A 40 L polyethylene tank rests on three load cells under its shoulder. Its wall is only about 3 mm, so each cell needs a seat on the tank that spreads the force and stops the tank sliding off. That is 150,000 seats a year.

The underside of the shoulder is the datum. It is flat and at least 55 mm wide, with more room lengthwise. Each cell has a round button, 17 mm across, whose top lies 6 mm below the shoulder. The button has a central bore 11 mm across and 17 mm deep.

On a hard landing each seat takes about 300 N. The tank must lift straight out by hand and find its place again when lowered. The cells should feel weight only, so don't wedge the button. The seat stays on the tank for good, among crop chemicals.

The seat has to join polyethylene for good, and few adhesives hold on it. HDPE welds to HDPE, so that settles the material, and moulding follows from the shape.

A plate of 46 × 52 mm fits the shoulder and spreads 300 N to about 0.13 MPa on the tank's wall. It is 6 mm thick to meet the button. Two pockets, 3 mm deep, thin it on either side, but leave a solid strip 20 mm wide for the 17 mm button.

A peg 9.5 mm across enters the button's bore with 0.75 mm all round, so it locates the tank without gripping the cell. It is 16 mm long, 1 mm short of the bore's floor, so the plate carries the weight and not the peg. Its last 3 mm taper to find the bore as the tank comes down. A core from above hollows the peg, which keeps its wall near 2.5 mm and free of sink marks.

The part in build123d (millimetres):

```python
"""Tank seat. Welded under the tank's shoulder: it spreads a load button's force over the wall, and its peg locates the tank."""

import math
from build123d import *

SIDES = (1, -1)  # toward +y and -y
CUT = Mode.SUBTRACT
DRAFT = 1
TANK_SEAT = (46, 52, 6)
SEAT_PEG = (9.5, 16)


def sin(degrees):
    return math.sin(math.radians(degrees))


def tan(degrees):
    return math.tan(math.radians(degrees))


def outline(corners, r=0):
    """A sketch through corners (x, y) or (x, y, radius)."""
    spots, runs = [Vector(*c[:2]) for c in corners], []
    for i, corner in enumerate(corners):
        here, radius = spots[i], corner[2] if len(corner) > 2 else r
        back, on = (spots[i - 1] - here).normalized(), (spots[(i + 1) % len(spots)] - here).normalized()
        half = back.get_angle(on) / 2
        reach = radius / tan(half)
        runs.append([here + back * reach, here + (back + on).normalized() * (radius / sin(half) - radius), here + on * reach] if radius else [here])
    edges = []
    for run, following in zip(runs, runs[1:] + runs[:1]):
        if len(run) > 1:
            edges.append(Edge.make_three_point_arc(*run))
        if (run[-1] - following[0]).length > 1e-6:
            edges.append(Edge.make_line(run[-1], following[0]))
    face = Face(Wire(edges))
    return face if face.normal_at().Z > 0 else -face


def between(x0, x1, y0, y1, r=0):
    return outline([(x0, y0), (x1, y0), (x1, y1), (x0, y1)], r)


def oblong(w, h, r=0, at=(0, 0)):
    return between(at[0] - w / 2, at[0] + w / 2, at[1] - h / 2, at[1] + h / 2, r)


def disc(d, at=(0, 0)):
    return Face(Wire.make_circle(d / 2, Plane((*at, 0))))


def prism(sketch, z0, z1, taper=0):
    """The sketch extruded from z0 to z1, narrowing by the taper on its way."""
    solid = Solid.extrude(Pos(0, 0, z0) * sketch, (0, 0, z1 - z0))
    if not taper:
        return solid
    flanks = [f for f in solid.faces() if abs(f.normal_at().Z) < 0.5]
    return solid.draft(flanks, Plane((0, 0, z0), z_dir=(0, 0, z1 - z0)), taper)


def boss(d, at, z0, z1, taper=DRAFT):
    return prism(disc(d, at), z0, z1, taper)


def turned(profile, r=0):
    """A profile of (radius, z) revolved about Z."""
    return Solid.revolve(Plane.XZ * outline(profile, r), 360, Axis.Z)


length, width, height = TANK_SEAT
with BuildPart() as seat:
    add(prism(oblong(length, width, 6), 0, -height, DRAFT))
    add([prism(oblong(length - 8, 12, 2, (0, side * (width / 2 - 10))), -height / 2, -height, -2) for side in SIDES], mode=CUT)
    r, tip = SEAT_PEG[0] / 2, -height - SEAT_PEG[1]
    add(turned([(0, -height), (r, -height), (r - 0.2, tip + 3), (r - 1.7, tip), (0, tip)]))
    add(boss(4.5, (0, 0), 0, tip + 3), mode=CUT)

result = seat.part
```
